Beside the toothed drum of a calculating machine, a small pinion slides to one of ten places and is flicked round by the drum. This shaft carries it and passes its turns to a gear. There are two in each machine, so 240 a year.

x runs along the shaft from the middle between two frames.
- Frames: inner faces at x = ±114.36, with 6 mm bushes 10 mm long. The left bush goes in last, and the shaft is threaded in through its 10 mm hole.
- Pinion: slides from x = 92 (digit 0) to x = 2 (digit 9). At 0 its hub ends at x = 103.5 and must stop there.
- Gear and locking wheel: hubs with 2 mm cross-holes at x = -71.4 and -101.3; no slip allowed.
- The drum pushes sideways on the pinion with up to 32 N.
- The shaft starts and stops suddenly; lightly oiled.

The pinion must slide and still drive, so the shaft is square. Bright C45 bar of 6.35 mm needs no milling along its length, and pinion, gear and wheel need only broached holes. Across its rounded corners it measures 8.6 mm, so it passes the 10 mm hole.

The worst push comes at digit 9, near mid-span: 32 x 228.7 / 4 = 1,830 N mm, or 43 MPa. The shaft bends by about 0.28 mm there.

Both ends are turned to 5.95 mm pivots for the bushes, with 0.8 mm chamfers. The square's shoulders leave 0.2 mm of end play between the frames.

Two 2 mm cross-holes, drilled in a jig, take spring pins through the hubs, so gear and wheel keep their angle to each other. A 0.8 mm groove at x = 103.5, turned to 5 mm, holds a standard clip that stops the pinion at 0. The clip goes on after threading, so nothing stands proud of the square before that.

CAD program (CadQuery, mm):

```python
"""Spindle. Its length lies along z here: z is the brief's x, from the same middle between the frames."""

import cadquery as cq

PLATE = 4.76
FRAME_T = 15.88
PLAY = 0.05
END_PLAY = 0.2
CLIP_D = 5
CLIP_GROOVE = 0.8
WIDTH = 270
HALF = WIDTH / 2
INNER = HALF - PLATE - FRAME_T
ZERO_X = 92
DIALS = 3
DIAL_X = -59
BAND_W = 5
WASHER_T, BOSS_W, STAR_W, GEAR_W, GEAR_GAP = 0.91, 1.4, 1.9, 2, 0.4
SEAT_L = GEAR_W + 2 * GEAR_GAP
DIAL_PITCH = WASHER_T + BOSS_W + STAR_W + BAND_W + SEAT_L
PINION_W = 3
PINION_L = 13
SQUARE = 6.35
SQUARE_R = 0.5
PIVOT_D = 6
PIVOT_L = 10
SLEEVE_L = 8
SLEEVE_PIN = 2
HOME_W = 4.4
LOCK_W = 3

BAND_X = [DIAL_X - k * DIAL_PITCH for k in range(DIALS)]  # right faces: units, tens, hundreds
HOME_X = BAND_X[-1] - BAND_W - SEAT_L
DISC_X = (HOME_X - SEAT_L, HOME_X - SEAT_L - HOME_W)
GEAR_X = [x - GEAR_GAP for x in (BAND_X[1] - BAND_W, BAND_X[0] - BAND_W, HOME_X)]  # right faces: tens, units, carry
SHOULDER = INNER - END_PLAY / 2

SLEEVE_PIN_Z = -(DIAL_PITCH + GEAR_W) / 2  # half way between the two dials' gears, so that both spindles are alike
LOCK_X, LOCK_PIN_Z, PINION_END = (sum(DISC_X) + LOCK_W) / 2, -LOCK_W - SLEEVE_L / 2, PINION_L - PINION_W / 2
SPINDLE_PINS = (GEAR_X[1] + SLEEVE_PIN_Z, LOCK_X + LOCK_PIN_Z)

pivots = (
    cq.Workplane("XY")
    .circle((PIVOT_D - PLAY) / 2)
    .extrude(INNER + PIVOT_L, both=True)
    .faces("<Z or >Z")
    .edges()
    .chamfer(0.8)
)
square = cq.Workplane("XY").box(SQUARE, SQUARE, 2 * SHOULDER).edges("|Z").fillet(SQUARE_R)
groove = (
    cq.Workplane("XY", origin=(0, 0, ZERO_X + PINION_END))
    .circle(SQUARE)
    .circle(CLIP_D / 2)
    .extrude(CLIP_GROOVE)
)
holes = (
    cq.Workplane("XZ")
    .pushPoints([(0, z) for z in SPINDLE_PINS])
    .circle(SLEEVE_PIN / 2)
    .extrude(SQUARE, both=True)
)

result = pivots.union(square).cut(groove).cut(holes)
```
